Some 5 kg of control gear must stand upright across a truck's deck, under the hood. Positions are y from the centre line and z from the floor; the deck's top is at z = 672.7. M4 screws hold pairs of ears at y = 0 ± 69, 140 ± 44 and -135 ± 39 (z = 790), 250 ± 34 (825), 250 ± 38 (725), 85 ± 94 (908), 250 ± 27 (915), ±140 ± 44 (708) and -242 ± 46 (775). A circuit board needs M3 standoffs at -135 ± 70, 908 ± 38. The deck has M6 threads at y = ±70 and ±195, 20 mm ahead of the mounting plane's back. Leads cross above at z = 985. The gear is fitted from the front, with no reach behind. 200 a year, indoors.

With no access behind, every fixing must hold its own thread. The plate takes self-clinching M4 nuts in twenty 5.4 mm holes and clinch standoffs in four of 4.2, all pressed in before it goes on the truck.

Galvanised sheet of 2.28 mm is thick enough for these and needs no paint. It is laser-cut, drilled and bent once.

The bend gives a foot 32 mm deep along the whole 590 mm width. It points forward, so that its four M6 screws can be reached from the same side as everything else. The sheet ends at z = 960, which leaves more than 20 mm to the leads that cross over it. Three 6 mm holes along the top edge take cable ties.

CAD program (FreeCAD, mm):

```python
"""Electrical plate. Its back lies on x = 128 and its gear faces +x; y and z are the brief's."""

import math
import FreeCAD as App
import Part
from FreeCAD import Vector

T2_3 = 2.28
T13 = 12.7
CLEAR = {3: 3.4, 4: 4.5, 5: 5.5, 6: 6.6, 8: 9, 10: 11}  # ISO 273, medium
SIDES = (-1, 1)  # right, left
CLINCH = {4: (5.4, 7.9), 5: (6.4, 8.7)}  # self-clinching nuts: hole, body
DECK_T = T13
DECK_Z = 660
DECK_TOP = DECK_Z + DECK_T
RACK_X, RACK_HALF, RACK_TOP, RACK_FOOT = 128, 295, 960, 32
RACK_FACE = RACK_X + T2_3
RACK_SCREWS = [(RACK_X + 20, y) for y in (-195, -70, 70, 195)]
UNITS = {"Traction drive": ((0, 790), (150, 100, 82)), "Steering drive": ((140, 790), (100, 100, 36)), "Converter": ((-135, 790), (90, 100, 36)),
         "Contactor": ((250, 825), (80, 60, 44)), "Fuse holder": ((250, 725), (88, 72, 34)), "Controller": ((85, 908), (200, 88, 42)), "Sounder": ((250, 915), (66, 50, 28)),
         "Branch fuses": ((140, 708), (100, 44, 34)), "Charge relay": ((-140, 708), (100, 44, 50))}
UNIT_EAR = 6
RACK_TIES = [(y, RACK_TOP - 7) for y in (-225, -35, 200)]  # holes for cable ties
RAIL_AT = (-242, 775)
RAIL_SCREWS = (-46, 46)
BOARD_AT = (-135, 908)
BOARD_HOLES = [(x, y) for x in (-70, 70) for y in (-38, 38)]


def shifted(spots, by):
    return [(x + by[0], y + by[1]) for x, y in spots]


def drill(d, depth, *seats):
    """Holes down from each seat; depth is that of the full diameter."""
    return [Part.makeCylinder(d / 2, depth, Vector(*seat), Vector(0, 0, -1)) for seat in seats]


def pierce(d, spots):
    """Holes through the upright at each (y, z)."""
    return [Part.makeCylinder(d / 2, T2_3, Vector(RACK_X, y, z), Vector(1, 0, 0)) for y, z in spots]


def at(x, z):
    """A point of the profile, on the plate's right end."""
    return Vector(x, -RACK_HALF, z)


UNIT_EARS = [(y + s * (width / 2 - UNIT_EAR), z) for (y, z), (width, _, _) in UNITS.values() for s in SIDES]
RAIL_EARS = [(RAIL_AT[0] + y, RAIL_AT[1]) for y in RAIL_SCREWS]

# The two arcs of the bend share a centre
bend_x, bend_z = RACK_FACE + 3, DECK_TOP + T2_3 + 3
outer = (3 + T2_3) * math.sqrt(0.5)
inner = 3 * math.sqrt(0.5)
foot = [at(bend_x, DECK_TOP), at(RACK_X + RACK_FOOT, DECK_TOP), at(RACK_X + RACK_FOOT, DECK_TOP + T2_3), at(bend_x, DECK_TOP + T2_3)]
upright = [at(RACK_FACE, bend_z), at(RACK_FACE, RACK_TOP), at(RACK_X, RACK_TOP), at(RACK_X, bend_z)]
profile = Part.Wire([
    Part.Arc(upright[-1], at(bend_x - outer, bend_z - outer), foot[0]).toShape(),
    Part.makePolygon(foot),
    Part.Arc(foot[-1], at(bend_x - inner, bend_z - inner), upright[0]).toShape(),
    Part.makePolygon(upright),
])
plate = Part.Face(profile).extrude(Vector(0, 2 * RACK_HALF, 0))

holes = drill(CLEAR[6], T2_3, *[(x, y, DECK_TOP + T2_3) for x, y in RACK_SCREWS])
holes += pierce(CLINCH[4][0], UNIT_EARS + RAIL_EARS)
holes += pierce(6, RACK_TIES)
holes += pierce(4.2, shifted(BOARD_HOLES, BOARD_AT))  # for clinch standoffs

result = plate.cut(holes)
Part.show(result)
```
